In a humanoid robot's leg, a motor in the thigh bends the knee through a parallelogram, and this link connects its crank to the lever on the shin. It holds a GE17 spherical plain bearing at each end (outer ring 30 mm across and 10 wide), the two centres 236 mm apart and both rings in the middle of the link's thickness. The link pushes and pulls with up to 14.7 kN while the bearings swing through 120 degrees. Neighbours leave a gap 14 mm wide for its thickness, and between the ends a web comes within 19 mm of its centre line, the crank's shaft within 13 mm and, at half bend, the thigh's front shell within about 11.5 mm. At a straight knee, the thigh's bridge lies 21.2 mm above the upper centre. The leg swings fast, so mass counts; 100 are needed a year.

Pushing 14.7 kN over 236 mm makes buckling the first question. A bar 18 mm wide and 13 thick, in 7075-T6, has a least second moment of 18 x 13³ / 12 = 3,300 mm⁴ and buckles at about 41 kN, nearly three times the load. The 13 mm leave half a millimetre on each side of the gap, and the bar's edge stays 10 mm off the web, 4 mm off the crank's shaft and about 2.5 mm off the shell.

The eyes are 40 mm across, which leaves 1.2 mm between the upper eye and the bridge, and 5 mm round each bearing. This is the weakest section: about 134 mm², or 110 MPa at full load, well within this alloy. Radii of 12 mm lead the bar into the eyes.

Both seats are milled from the same side in one clamping, so their axes stay parallel. Each is a press fit of 29.97 mm, 11.5 deep, and ends at a shoulder with a 27.5 mm hole. The bearing is pressed against that shoulder and then lies exactly in mid-thickness.

The part in build123d (millimetres):

```python
"""Knee rod. A bar between two eyes, each with a shoulder for its bearing; its origin lies on the lower eye's axis, 25 mm from mid-thickness toward +x, and the upper eye is at +z."""

from build123d import *

ADD = Mode.ADD
CUT = Mode.SUBTRACT
THIGH = 400


def disc(diameter, *centres):
    with BuildSketch() as sketch:
        with Locations(*(centres or [(0, 0)])):
            Circle(diameter / 2)
    return sketch.sketch


def outline(corners):
    """A polygon through (u, v) or (u, v, corner radius)."""
    with BuildSketch() as sketch:
        with BuildLine():
            Polyline(*[c[:2] for c in corners], close=True)
        make_face()
        for u, v, radius in [c for c in corners if len(c) == 3 and c[2]]:
            fillet(sketch.vertices().sort_by_distance((u, v, 0))[0], radius)
    return sketch.sketch


def rect(u0, u1, v0, v1, radius=0):
    return outline([(u0, v0, radius), (u1, v0, radius), (u1, v1, radius), (u0, v1, radius)])


def along(plane, sketch, start, end, mode=ADD):
    """Extrudes a sketch between two heights over a plane."""
    extrude(plane.offset(start).location * sketch, amount=end - start, dir=plane.z_dir, mode=mode)


def turned(profile, plane=Plane.XY, mode=ADD):
    """Revolves (radius, height) about the plane's normal."""
    revolve(plane.location * Plane.XZ.location * outline(profile), Axis(plane.origin, plane.z_dir), mode=mode)


def seat(plane, diameter, depth, through=0, beyond=0):
    """A bore with a lead-in, sunk along the plane's normal, and a smaller hole past its shoulder."""
    r = diameter / 2
    turned([(0, 0), (r + LEAD_IN, 0), (r, LEAD_IN), (r, depth), (0, depth)], plane, CUT)
    if through:
        along(plane, disc(through), depth, depth + beyond, CUT)


LEAD_IN = 0.5
X = Vector(1, 0, 0)
KNEE_DROP = 164
ROD_X = (-31.5, -18.5)
ROD_EYE = 20
ROD_WIDTH = 18
ROD_BEARING = (30, 10)
ROD_SEAT = ROD_BEARING[0] - 0.03

length, thick = THIGH - KNEE_DROP, ROD_X[1] - ROD_X[0]
with BuildPart() as rod:
    with BuildSketch(Plane.YZ.offset(ROD_X[0])) as side:
        add(disc(2 * ROD_EYE, (0, 0), (0, length)))
        add(rect(-ROD_WIDTH / 2, ROD_WIDTH / 2, 0, length))
        fillet([v for v in side.vertices() if abs(abs(v.X) - ROD_WIDTH / 2) < 0.01], 12)
    extrude(amount=thick)
    for z in (0, length):
        seat(Plane((ROD_X[0], 0, z), z_dir=X), ROD_SEAT, (thick + ROD_BEARING[1]) / 2, ROD_BEARING[0] - 2.5, thick)

result = rod.part
```
